This is the bare foot of a passive prosthetic leg for an 80 kg wearer, at most 230 mm long, and it carries an ankle upright and a sprung strut on two 12 mm axles with 50 mm shanks, which go in from the inner side and are drawn home by M8 screws from the outer side. Measured from the sole under the ankle, the ankle axle lies 18 mm up and the strut's axle 176 mm ahead and 21 mm up; the upright is 28 mm wide over its bushes and 19 mm deep with a round lower end, and tips from 13° back to 27° forward, while the strut has an eye 42.6 mm wide and 9 mm in radius, and a 43 mm coil whose axis stays at least 32.8 mm above the sole. The strut forces the axles apart with up to 3.6 kN, the ankle takes 4,130 N downward once, and 40 feet are needed a year.

Two axles pushed apart call for a bar in tension, open on top for the strut. I mill it from 6061, 208 × 52 × 29 mm; forty a year repay no casting tool.

The recess is 43 mm wide for the strut's eye. The coil fits too, because its axis stays above the 29 mm walls and only its narrower lower part dips in. At the ankle the recess narrows to 28.4 mm, which guides the upright with 0.4 mm of play. It ends 13 mm behind the axis, since the upright tipped 13° back reaches 12.3 mm at the foot's top.

That leaves 4.5 mm side walls and a 5.5 mm floor, about 500 mm²: 3,600 / 500 = 7 MPa, plus about 21 MPa at the top edge, because the axles lie some 11 mm above the section's centre. With 785 N standing on mid-foot, bending adds 785 × 176 / 4 = 34.5 N m, or 19 MPa at the top edge. The weakest section runs through the strut's axle bore, where only 2 mm of wall stand above the hole: about 400 mm² remain, with their centre 15 mm below the axle, so 3.6 kN give 9 MPa of pull plus 77 MPa of bending, 86 MPa at the top edge. 6061 in temper T6 yields at about 275 MPa, three times as much. That covers a single pull, not years of walking: the bore's edge raises the 80 MPa beside it about 2.5 times, to 200 MPa, so steps at full pull would swing it by ±100 MPa about a mean of 100, and 6061-T6 endures only about ±95 MPa even with no mean. Most steps pull less, but the life is unproven: before anyone walks on this foot, a sample must outlast the 3 million cycles of ISO 10328. If it cracks, the same shape must be milled from 7075-T6, which endures about ±160 MPa.

Each axle bore stops 2 mm short of the outer face, so the screw clamps that wall against the axle's end. The block is anodised.

The model, in OpenSCAD:

```openscad
// Foot.

$fn = 96;
eps = 0.01;

LEAD_IN = 0.3;
END_PLAY = 0.4;
AXLE_D = 12;
FOOT_AXLE_WALL = 2;
PIVOT_SCREW_HOLE = 8.4;
BUSH_FLANGE = 1;
TOE_X = -192;
HEEL_X = 16;
FOOT_WIDTH = 52;
FOOT_HEIGHT = 29;
ANKLE = [0, 18];
TOE_PIN = [-176, 21];
RECESS_FRONT = -188;
RECESS_STEP = -20;
RECESS_BACK = 13;
RECESS_WIDTH = 43;
RECESS_FLOOR = 5.5;
RECESS_RADIUS = 4.2;
HEEL_RADIUS = 2.6;
UPRIGHT_WIDTH = 26;
ANKLE_SLOT = UPRIGHT_WIDTH + 2 * BUSH_FLANGE + END_PLAY;

wide = RECESS_WIDTH / 2;
narrow = ANKLE_SLOT / 2;
// One side of the recess: corners [x, y, radius, first angle, last angle].
half = [
    [RECESS_FRONT, wide, RECESS_RADIUS, 180, 90],
    [RECESS_STEP, wide, RECESS_RADIUS, 90, 0],
    [RECESS_STEP, narrow, 2, 180, 270],
    [RECESS_BACK, narrow, HEEL_RADIUS, 90, 0]
];

// The arc that rounds a corner, with the outline moved outward by grow.
function arc(c, grow) =
    let (
        steps = $fn / 4,
        middle = (c[3] + c[4]) / 2,
        x = c[0] - c[2] * sign(cos(middle)),
        y = c[1] - c[2] * sign(sin(middle)),
        r = c[2] + grow * sign(c[3] - c[4])
    )
    [for (i = [0:steps])
        let (a = c[3] + (c[4] - c[3]) * i / steps)
        [x + r * cos(a), y + r * sin(a)]];

// The whole recess outline at height z.
function rounded(grow, z) =
    let (side = [for (c = half) each arc(c, grow)])
    concat(
        [for (p = side) [p[0], -p[1], z]],
        [for (i = [len(side) - 1:-1:0]) [side[i][0], side[i][1], z]]
    );

module body() {
    length = HEEL_X - TOE_X;
    hull() {
        translate([TOE_X, -FOOT_WIDTH / 2, LEAD_IN])
            cube([length, FOOT_WIDTH, FOOT_HEIGHT - 2 * LEAD_IN]);
        translate([TOE_X + LEAD_IN, -FOOT_WIDTH / 2 + LEAD_IN, 0])
            cube([length - 2 * LEAD_IN, FOOT_WIDTH - 2 * LEAD_IN, FOOT_HEIGHT]);
    }
}

// The recess, with a chamfer around its rim.
module recess() {
    levels = [
        rounded(0, RECESS_FLOOR),
        rounded(0, FOOT_HEIGHT - LEAD_IN),
        rounded(LEAD_IN + eps, FOOT_HEIGHT + eps)
    ];
    n = len(levels[0]);
    polyhedron(
        points = [for (level = levels) each level],
        faces = concat(
            [[for (i = [0:n - 1]) i]],
            [for (k = [0:1], i = [0:n - 1])
                let (j = (i + 1) % n)
                [k * n + i, (k + 1) * n + i, (k + 1) * n + j]],
            [for (k = [0:1], i = [0:n - 1])
                let (j = (i + 1) % n)
                [k * n + i, (k + 1) * n + j, k * n + j]],
            [[for (i = [n - 1:-1:0]) 2 * n + i]]
        ),
        convexity = 4
    );
}

// From one side to a seat in the opposite outer wall, which the axle's screw goes through.
module axle_bore(point, width, wall) {
    r = AXLE_D / 2;
    screw_r = PIVOT_SCREW_HOLE / 2;
    translate([point[0], width / 2, point[1]])
        rotate([90, 0, 0])
            rotate_extrude()
                polygon([
                    [0, -eps],
                    [r + LEAD_IN + eps, -eps],
                    [r, LEAD_IN],
                    [r, width - wall],
                    [screw_r, width - wall],
                    [screw_r, width + eps],
                    [0, width + eps]
                ]);
}

difference() {
    body();
    recess();
    for (point = [ANKLE, TOE_PIN])
        axle_bore(point, FOOT_WIDTH, FOOT_AXLE_WALL);
}
```
